After a night vision monocular has been aligned, its eyepiece mount must stay at the angle where the fitter left it, and this part secures it. Both sit on the plastic housing's M42 x 0.75 outside thread, which ends 10 mm forward of the housing's rear face. The aluminium mount grips 3.3 mm of this thread, and its front face, 45 mm across, comes to about 7.5 mm. A bracket wraps the housing from 14 mm onward, and the frame that carries it arches over the top from 11 mm, as near as 22.4 mm to the axis, so tools have to work in the space between. A hand at the end of the dioptre setting can twist the mount with about 1.1 N m, at −30 to +50 °C. The part must come off again for service. Quantity: 4,000 a year.

Only 2.5 mm of thread is left in front of the mount, so a thin ring that jams against it is the natural lock. It is 2.2 mm thick, nearly three turns of thread, and 44.4 mm across, which leaves 1.2 mm of wall outside the thread. I turn it from 6061, like the mount it presses on, and anodise it.

A spanner has to reach it from the bracket's side. Two opposite slots in the front face, 1.5 mm wide and 0.8 deep, take a ring spanner and leave 1.4 mm of ring beneath. The spanner is a half-round one that slips on from below, and where its arms pass under the frame they must stay within 22 mm of the axis.

Cold can loosen a jam between metal and plastic threads, and the mount could then turn back from the ring, however well the ring itself is held. So the fitter also wicks a serviceable thread locker into both threads, the mount's and the ring's, which are primed before assembly. At 2 MPa over π × 42 × 3.3 = 435 mm² it holds the mount with about 18 N m at the 21 mm radius, well above the hand's 1.1 N m. The ring, with π × 42 × 2.2 = 290 mm², is held with about 12 N m. That bond strength still has to be tested.

The part in FreeCAD (millimetres):

```python
"""Lock ring. z = 0 is its rear face, which meets the mount about 7.5 mm forward of the housing's rear face; +z points forward."""

import FreeCAD as App
import Part
from FreeCAD import Vector

BREAK = 0.3  # broken edges
NOTCH_W, NOTCH_DEEP = 1.5, 0.8
BACK_M = 42
TUBE_RING_M = 38
LOCK_RING_D, LOCK_RING_T = 44.4, 2.2  # jams the mount as collimated; locker is then wicked into both their primed threads


def notched(ring, face):
    """Two opposite slots for the ring spanner in the face."""
    slots = Part.makeBox(
        2 * TUBE_RING_M, NOTCH_W, 2 * NOTCH_DEEP, Vector(-TUBE_RING_M, -NOTCH_W / 2, face - NOTCH_DEEP)
    )
    return ring.cut(slots)


rim = Part.makeCylinder(LOCK_RING_D / 2, LOCK_RING_T - BREAK)
broken_edge = Part.makeCone(LOCK_RING_D / 2, LOCK_RING_D / 2 - BREAK, BREAK, Vector(0, 0, LOCK_RING_T - BREAK))
bore = Part.makeCylinder(BACK_M / 2, LOCK_RING_T + 2, Vector(0, 0, -1))

result = notched(rim.fuse(broken_edge).cut(bore), LOCK_RING_T)
Part.show(result)
```
